A small ball-screw drive has two 6 × 17 × 6 mm angular-contact bearings in a steel block. Your part holds their outer rings in. 600 a year, two per machine.

Take the exposed bearing face as zero and measure outwards along the screw's axis. The outer ring stands 0.3 mm proud of the block. It may be touched only from 14 mm diameter outwards. Four M3 screws come through the block from behind, on a 17 mm square about the axis. They end 4 mm out and are tightened to 0.5 N m. A stalled drive pushes the bearings outwards with 780 N.

A 9 mm collar turns in the middle, and from 4 mm outwards a locknut, 12 mm across flats. The block's floor is 20 mm below the axis. Further out, the motor's screws sit on a 31 mm square, and a straight driver with a 6 mm shank must reach them past your part.

I use a 5 mm plate of C45, 32 mm square, with M3 threads in the plate itself. The screws then have about 4 mm of thread and need no nuts next to the turning parts.

The bore is 14 mm, so the plate presses only on the outer ring. The locknut reaches 1 mm into the plate. Its corners are 13.9 mm across, which is too close to a 14 mm bore, so the outer side is countersunk to 18 mm.

Each screw pulls 0.5/(0.2 × 0.003) = 830 N. Together that is 3.3 kN, well over the 780 N stall. It bends the plate across its middle with 2 × 830 × (8.5 - 4.9) mm = 6 N m, or about 90 MPa beside the bore, which C45 takes easily.

The corners are rounded to R10 and end 18.5 mm from the axis. The driver's shank passes at 18.9 mm; a square corner would reach 22.6 mm and block it.

The outline is laser-cut. The holes are then drilled, countersunk and tapped in a jig, and the plate is nickel-plated.

CAD program (FreeCAD, mm):

```python
"""Bearing retainer. z = 0 is its outer side; the face on the bearing is at z = 5, so z runs inwards."""

import FreeCAD as App
import Part
from FreeCAD import Vector

BOSS_LIP_D = 14
RETAINER, RETAINER_T, RETAINER_PITCH, RETAINER_RELIEF = 32, 5, 17, 18  # its screws stand close round the outer ring; the relief clears the locknut
RETAINER_R = 10  # its round corners let a straight driver pass to the motor's screws


def grid(x, y, z=0):
    return [Vector(a * x / 2, b * y / 2, z) for a in (-1, 1) for b in (-1, 1)]


RETAINER_HOLES = [Part.makeCylinder(3 / 2, RETAINER_T, at) for at in grid(RETAINER_PITCH, RETAINER_PITCH)]
RETAINER_BORE = [
    Part.makeCylinder(BOSS_LIP_D / 2, RETAINER_T),
    Part.makeCone(RETAINER_RELIEF / 2, BOSS_LIP_D / 2, (RETAINER_RELIEF - BOSS_LIP_D) / 2),
]

p = Part.makeBox(RETAINER, RETAINER, RETAINER_T, Vector(-RETAINER / 2, -RETAINER / 2, 0))
corners = [e for e in p.Edges if abs(e.CenterOfMass.z - RETAINER_T / 2) < 1e-6]
p = p.makeFillet(RETAINER_R, corners)
for hole in RETAINER_BORE + RETAINER_HOLES:
    p = p.cut(hole)

result = p.removeSplitter()
Part.show(result)
```
